Design the larger gear of a 2:1 helical pair inside a servo gearbox. It turns at 300 rpm in oil, both ways, with 21 N m on its shaft and 62 N m at peak.

- Mating pinion: 17 teeth, module 1.5, 20 degree pressure angle, helix 20 degrees right hand, profile shift +0.3, 9.5 mm wide, axes 40.7 mm apart. Play in the mesh: 0.08 mm, half of it from this gear.
- Shaft seat: 16.045 mm, ground, with a key 5 x 5 x 10 that stands 2 mm proud.
- Taking the face by the thrust washer as zero, the seat bears from 0.7 to 7.7 mm, between its lead-in and its run-out groove, and ends at a shoulder 19.5 mm across at 9 mm. Another gear's back turns at 9.5 mm.
- The output shaft, 33 mm across, runs parallel at 45.5 mm.

Yearly need: 3,000.

Twice 17 gives 34 teeth, left hand at 20 degrees. The shift of -0.3 balances the pinion's +0.3 and keeps the centre distance. The tips then lie on 56.4 mm and pass the output shaft with 0.8 mm to spare.

The wheel is 9 mm wide, which leaves 0.5 mm to the gear behind it. Within that width there is no room for a longer hub, so the grip must come from the fit. The bore is 16.00 mm, 0.045 mm under its seat. With a friction of 0.12 that holds about 80 N m over the 7 mm that touch, against a peak of 62. The key is a second safeguard; its keyway is 5 mm wide and 2.3 mm deep.

I leave the disc solid: 14.5 mm of steel stands between keyway and tooth root, and lightening so small a wheel would only add work. It is turned from 16MnCr5 bar, broached and hobbed, then case hardened for the teeth. The bore is ground last, since hardening would upset so close a press fit.

The part in FreeCAD (millimetres):

```python
"""Second wheel. Z runs along its shaft: the face by the thrust washer lies at z = -21.5, and the shaft's shoulder at -12.5."""

import math
import FreeCAD as App
import Part
from FreeCAD import Vector

LEAD_IN = 0.5
PRESSURE_ANGLE, MODULE, HELIX = 20, 1.5, 20
BACKLASH = 0.04  # off each gear's teeth
SECOND_WHEEL = dict(teeth=34, shift=-0.3, helix=-HELIX, z=(-21.5, -12.5))


def pitch_r(gear):
    return MODULE * gear["teeth"] / 2 / math.cos(math.radians(gear["helix"]))


def tip_r(gear):
    return pitch_r(gear) + MODULE * (1 + gear["shift"])


def polar(r, degrees, about=(0, 0)):
    return (about[0] + r * math.cos(math.radians(degrees)), about[1] + r * math.sin(math.radians(degrees)))


def slope(degrees):
    return math.tan(math.radians(degrees))


WHEEL_KEY = (5, 5, 10, 3, 2.3)
WHEEL_SEAT_D = 16


def section(points):
    """A half section (radius, z), to be revolved about Z."""
    corners = [Vector(r, 0, z) for r, z in points]
    return Part.Face(Part.makePolygon(corners + corners[:1]))


def block(x, y, z):
    """A box from and to, along each axis."""
    return Part.makeBox(abs(x[1] - x[0]), abs(y[1] - y[0]), abs(z[1] - z[0]), Vector(min(x), min(y), min(z)))


def keyway(bore_d, key, z):
    """A broached keyway toward +X."""
    return block((0, bore_d / 2 + key[4]), (-key[0] / 2, key[0] / 2), (z[0] - 1, z[1] + 1))


def twist(gear, z):
    """How far the teeth have turned between the gear's lower face and z, in degrees."""
    return math.degrees((z - gear["z"][0]) * slope(gear["helix"]) / pitch_r(gear))


def tooth_gaps(gear):
    """The gaps of an involute helical gear; a tooth points to +X at the lower face."""
    teeth, (low, high), r = gear["teeth"], gear["z"], pitch_r(gear)
    pressure = math.atan(slope(PRESSURE_ANGLE) / math.cos(math.radians(gear["helix"])))
    base, root, outside = r * math.cos(pressure), r - MODULE * (1.25 - gear["shift"]), tip_r(gear) + 0.3

    def half_gap(radius):
        roll = math.acos(min(base / radius, 1))
        tooth = (math.pi / 2 + 2 * gear["shift"] * slope(PRESSURE_ANGLE)) / teeth - BACKLASH / 2 / r
        return 180 / teeth - math.degrees(tooth + math.tan(pressure) - pressure - math.tan(roll) + roll)

    bottom, height = low - 0.2, high - low + 0.4
    middle = 180 / teeth + twist(gear, bottom)
    radii = [root + (outside - root) * (k / 6) ** 1.3 for k in range(7)]
    flanks = [[Vector(*polar(radius, middle + side * half_gap(radius)), bottom) for radius in radii] for side in (-1, 1)]
    curves = []
    for flank in flanks:
        curve = Part.BSplineCurve()
        curve.interpolate(flank)
        curves.append(curve.toShape())
    gap = Part.Wire([
        curves[0],
        Part.makeLine(flanks[0][-1], flanks[1][-1]),
        curves[1],
        Part.makeLine(flanks[1][0], flanks[0][0]),
    ])

    # The gap is swept straight up, and a helix about the axis turns it
    spine = Part.Wire([Part.makeLine(Vector(0, 0, bottom), Vector(0, 0, bottom + height))])
    lead = 2 * math.pi * r / slope(abs(gear["helix"]))
    guide = Part.makeHelix(lead, height, 1, 0, gear["helix"] < 0)
    guide.translate(Vector(0, 0, bottom))
    sweep = Part.BRepOffsetAPI.MakePipeShell(spine)
    sweep.setAuxiliarySpine(Part.Wire(guide.Edges), True, 0)
    sweep.add(gap, False, False)
    sweep.build()
    sweep.makeSolid()
    one = sweep.shape()
    return [one.rotated(Vector(0, 0, 0), Vector(0, 0, 1), 360 * k / teeth) for k in range(teeth)]


def ring_section(bore_d, outer_d, z, c=LEAD_IN):
    """A ring's half section, with all four edges chamfered."""
    a, b, (low, high) = bore_d / 2, outer_d / 2, z
    return section([(a + c, low), (b - c, low), (b, low + c), (b, high - c), (b - c, high), (a + c, high), (a, high - c), (a, low + c)])


gear = SECOND_WHEEL
bore_d = WHEEL_SEAT_D
key = WHEEL_KEY

blank = ring_section(bore_d, 2 * tip_r(gear), gear["z"]).revolve(Vector(0, 0, 0), Vector(0, 0, 1), 360)
# Turn the blank's seam into a tooth gap and the keyway, so that it splits no face
seam = 180 / gear["teeth"] + twist(gear, gear["z"][1]) / 2
blank = blank.rotated(Vector(0, 0, 0), Vector(0, 0, 1), seam)

part = blank.cut(tooth_gaps(gear))
part = part.cut(keyway(bore_d, key, gear["z"]))

result = part
Part.show(result)
```
